To hold a valve's flow setting, a nut on the M10 × 1 adjusting screw is tightened by hand against the flat top of the cover. The screw's knob is 29 mm across; its underside stands 13.5 mm above the cover at full flow and must be free to come down 4 mm, with a little more for wear. Caps at the cover's corners leave a circle 41 mm across clear. It works dry, in acid fumes at 0 to 60 °C, and 10,000 are used each year.

Fingers have to reach this nut below a 29 mm knob, so I make it wider, 33 mm, which still clears the corner caps. Its height is 9 mm: the knob keeps 4.5 mm of travel, 0.5 mm more than it needs.

PVDF suits the fumes. The nut is moulded on a core that unscrews, so the M10 × 1 thread runs its full height and needs no tapping. Solid, it would be a thick lump that sinks as it cools. A ring of six pockets, 6 mm deep from below, leaves a 3 mm top, a 3 mm hub and rim, and ribs of 1.6 mm. The pockets face the cover, so the top stays closed to splashes. The upper edge is rounded to 1.5 mm for the fingers.

CAD program (CadQuery, mm):

```python
"""Lock nut."""

import cadquery as cq

DRAFT = 0.5
CORE_DRAFT = 1
WALL = 3
RIB = 1.6
ROOT_R = 0.6
LOCK_D = 33
LOCK_H = 9
GRIP_EDGE = 1.5
ADJUST_D = 10


def ring_pockets(inside, outside):
    """A ring of six pockets between ribs."""
    return (
        cq.Sketch()
        .circle(outside / 2)
        .circle(inside / 2, mode="s")
        .parray(outside / 2, 0, 360, 6)
        .rect(outside, RIB, mode="s")
        .reset()
        .vertices()
        .fillet(0.8)
        .reset()
    )


nut = (
    cq.Workplane("XY")
    .circle(LOCK_D / 2)
    .extrude(LOCK_H, taper=DRAFT)
    .faces(">Z")
    .edges()
    .fillet(GRIP_EDGE)
    .faces(">Z")
    .workplane()
    .hole(ADJUST_D)
)

# cored from below
pockets = (
    cq.Workplane("XY")
    .placeSketch(ring_pockets(ADJUST_D + 2 * WALL, LOCK_D - 2 * WALL))
    .extrude(LOCK_H - WALL, taper=CORE_DRAFT)
    .faces(">Z")
    .edges()
    .fillet(ROOT_R)
)

result = nut.cut(pockets)
```
